- The pivot from which a loaded paving clamp hangs under its rotator. It swings up to 10 degrees each way.
- Datum: the middle of the pin.
- Two cheeks, 10 mm thick, inner faces at ±60 mm, holes 25.3 mm.
- The rotator's shaft hangs in the middle, 50 mm wide, with a 25.3 mm hole.
- At each end a 36 mm disc, 5 mm thick, is held by an M10 × 25 bolt and keeps the pin in. The discs must not clamp the cheeks.
- Load: 8 kN in the middle.
- Rain and sand. To be removed on site.
- 200 a year.

With the load spread over 50 mm and the cheeks' centres at ±65 mm, the pin bends with 4 kN × 52.5 mm = 210 N m. The holes set the diameter at 25 mm, where this gives 137 MPa. C45 has enough in hand for the jolts of a moving boom.

The length is 143 mm. The cheeks measure 140 mm over their outer faces, so the discs have 3 mm of play. A play of 0.2 mm would be too little: the cheeks are welded up and painted, the paint alone takes about 0.15 mm, and plates and welds can add 1 mm or more. The discs would then clamp the cheeks before they reached the pin's ends.

Each end is tapped M10, 24 mm deep; the bolt uses 20 mm. Plain bolts could work loose as the clamp swings and shakes, and if one is lost, the pin can slide out and drop the clamp. Both are therefore fitted with medium-strength threadlocker, which a spanner still undoes on site. Whenever the pin is refitted, the threads are cleaned and get fresh threadlocker. The threads lie near the ends, away from the highest bending. Bright bar already has a good enough surface, so the lathe only faces, chamfers by 0.8 mm, drills and taps. Zinc plating follows.

The model, in CadQuery:

```python
"""Hanger pin."""

import cadquery as cq

EDGE = 0.8  # lead-in chamfer of turned pieces
BALANCE_T = 10
END_PLAY = 3  # the cheeks are welded up and painted, and may measure over 1 mm more
TAP_DRILL_M10 = 8.5
AXLE_THREAD = 24  # the bolts are fitted with medium-strength threadlocker
AXLE_DRILLED = 29
CHAIN_Y = 55
CHEEK_T = 10
HANG_PIN_D = 25
CLEVIS_GAP = BALANCE_T
CHEEK_GAP = 2 * CHAIN_Y + CLEVIS_GAP
HANG_PIN_L = CHEEK_GAP + 2 * CHEEK_T + END_PLAY


def axle(d, length):
    """Bright bar, tapped M10 in its ends."""
    p = cq.Workplane("XY").cylinder(length, d / 2).edges("%CIRCLE").chamfer(EDGE)
    for end in ("<Z", ">Z"):
        p = (
            p.faces(end)
            .workplane()
            .cboreHole(TAP_DRILL_M10, 10, AXLE_THREAD, depth=AXLE_DRILLED)
        )
    return p


result = axle(HANG_PIN_D, HANG_PIN_L)
```
